The rear plate of our welding robot's base has a window through which a technician changes two back-up cells every few years. I need the lid for it.

Take the window's centre as datum. The window is 66 mm high and 44 wide, in a flat steel plate 5 mm thick. Two M4 threads are tapped through the plate on the vertical centreline, 40 mm above and 40 mm below the datum. Connectors and screw heads crowd round it, so stay inside a rectangle 95 high and 60 wide on the same centre.

The lid carries no load beyond a knock from a boot or a cable plug. It lives in welding spatter and grinding dust and comes off with a hex key. We need 400 a year.

This is a flat lid on a flat plate, so I laser it from 3 mm mild steel and paint it. There is nothing to bend, and 3 mm shrugs off a boot.

The blank is 93 mm high and 54 wide with 5 mm corners, just inside the space allowed. It overlaps the window by 13.5 mm at top and bottom, where the screws are, and by 5 mm at each side. Two 4.5 mm holes 80 mm apart match the M4 threads and leave 4.25 mm of steel to the ends.

The joint is metal to metal. It stops spatter and most dust but is not watertight, which the brief doesn't ask for.

The model, in build123d:

```python
"""Battery hatch. The origin is the window's centre, on the plate's outer face; x points up, and z out of the plate."""

import math
from collections import namedtuple
from build123d import *

PITCH = {3: 0.5, 4: 0.7, 5: 0.8, 6: 1, 8: 1.25, 10: 1.5, 12: 1.75, 20: 2.5}
CLEARANCE = {3: 3.4, 4: 4.5, 5: 5.5, 6: 6.6, 8: 9, 10: 11}
CUT = Mode.SUBTRACT
Holes = namedtuple("Holes", "on at d depth pitch through ream sunk", defaults=(0, False, False, None))


def polar(r, angle):
    return r * math.cos(math.radians(angle)), r * math.sin(math.radians(angle))


def ring(pcd, count, start=0):
    return [polar(pcd / 2, start + 360 * k / count) for k in range(count)]


def tapped(on, at, m, depth, through=False):
    return Holes(on, at, m, depth, PITCH[m], through)


def outline(circles, grow=0):
    """A closed line drawn anticlockwise round circles (x, y, r); a negative r is a hollow, 0 a sharp corner."""
    rings = [(Vector(x, y), r + grow if r else 0) for x, y, r in circles]
    if len(rings) == 1:
        return Pos(rings[0][0]) * Wire.make_circle(rings[0][1])
    pairs, normals, edges = list(zip(rings, rings[1:] + rings[:1])), [], []
    for (a, ra), (b, rb) in pairs:
        along, lean = (b - a).normalized(), (ra - rb) / (b - a).length
        normals.append(along * lean + Vector(along.Y, -along.X) * math.sqrt(1 - lean**2))
    for k, ((a, ra), (b, rb)) in enumerate(pairs):
        before, after = normals[k - 1], normals[k]
        if ra:
            edges.append(Edge.make_tangent_arc(a + before * ra, Vector(-before.Y, before.X), a + after * ra))
        edges.append(Edge.make_line(a + after * ra, b + after * rb))
    return Wire(edges)


def corners(*points):
    """The circles that round the corners (x, y, r) of a polygon."""
    circles = []
    for k, (x, y, r) in enumerate(points):
        here = Vector(x, y)
        come, go = (here - Vector(*points[k - 1][:2])).normalized(), (Vector(*points[(k + 1) % len(points)][:2]) - here).normalized()
        turn = math.atan2(come.cross(go).Z, come.dot(go))
        centre = here + (go - come).normalized() * (r / math.cos(turn / 2))
        circles.append((centre.X, centre.Y, math.copysign(r, turn)))
    return circles


def rect(x0, x1, y0, y1, r=0):
    return [(x0 + r, y0 + r, r), (x1 - r, y0 + r, r), (x1 - r, y1 - r, r), (x0 + r, y1 - r, r)]


def prism(circles, z0, z1, on=Plane.XY, grow=0):
    return Solid.extrude(on.offset(z0) * Face(outline(circles, grow)), on.z_dir * (z1 - z0))


def turned(profile, on=Plane.XY):
    """A profile of (diameter, z), or (diameter, z, corner radius), revolved about the plane's normal."""
    section = outline(corners(*[(d / 2, z, r[0] if r else 0) for d, z, *r in profile]))
    solid = Solid.revolve(Plane.XZ * Face(section), 360, Axis.Z)
    return solid.transform_shape(Matrix(on.location.wrapped.Transformation()))


def drilled(*groups):
    """The solids that holes take out. A blind thread or reamed hole is drilled deeper than it is finished."""
    solids = []
    for h in groups:
        profile = [(0, 0.5), (h.d, 0.5), (h.d, -h.depth - 0.5 * h.through)]
        if h.sunk:
            profile[1:2] = [(h.sunk[0], 0.5), (h.sunk[0], -h.sunk[1]), (h.d, -h.sunk[1])]
        if (h.pitch or h.ream) and not h.through:
            profile += [(pilot_drill(h), -h.depth), (pilot_drill(h), -drill_depth(h))]
        hole = turned([*profile, (0, profile[-1][1])])
        solids += [h.on.location * Pos(x, y) * hole for x, y in h.at]
    return solids


def pilot_drill(h):
    return round(h.d - (h.pitch or h.ream * (0.2 if h.d < 13 else 0.5)) + 0.001, 1)


def drill_depth(h):
    return h.depth + (0 if h.through else 3 * h.pitch or 1.5 * h.ream)


Sheet = namedtuple("Sheet", "t plan windows threads flanges", defaults=((), ()))
THIN = 3


def round_holes(at, d):
    return [[(x, y, d / 2)] for x, y in at]


def window(at, size, r):
    return rect(at[0] - size[0] / 2, at[0] + size[0] / 2, at[1] - size[1] / 2, at[1] + size[1] / 2, r)


def leg_plane(flange, t):
    return Plane(flange.on.from_local_coords((0, 2 * t, 2 * t)), flange.on.x_dir, -flange.on.y_dir)


def sheet_threads(sheet):
    faces = [(Plane.XY, sheet.threads), *((leg_plane(f, sheet.t), f.threads) for f in sheet.flanges)]
    return [tapped(on.offset(sheet.t), at, m, sheet.t, True) for on, groups in faces for at, m in groups]


HATCH_SCREWS = ring(80, 2)
BATTERY_HATCH = Sheet(THIN, window((0, 0), (93, 54), 5), round_holes(HATCH_SCREWS, CLEARANCE[4]))
sheet = BATTERY_HATCH

t = sheet.t
with BuildPart() as part:
    add(prism(sheet.plan, 0, t))
    for flange in sheet.flanges:
        start, end = flange.leg[0][0], flange.leg[1][0]
        root = flange.on * Face(Wire.make_polygon([(start, 0, 0), (end, 0, 0), (end, 0, t), (start, 0, t)]))
        revolve(root, Axis(flange.on.from_local_coords((0, 0, 2 * t)), flange.on.x_dir), 90)
        add(prism(flange.leg, 0, t, leg_plane(flange, t)))
    for on, windows in [(Plane.XY, sheet.windows), *((leg_plane(f, t), f.windows) for f in sheet.flanges)]:
        for opening in windows:
            add(prism(opening, -1, t + 1, on), mode=CUT)
    for hole in drilled(*sheet_threads(sheet)):
        add(hole, mode=CUT)

result = part.part
```
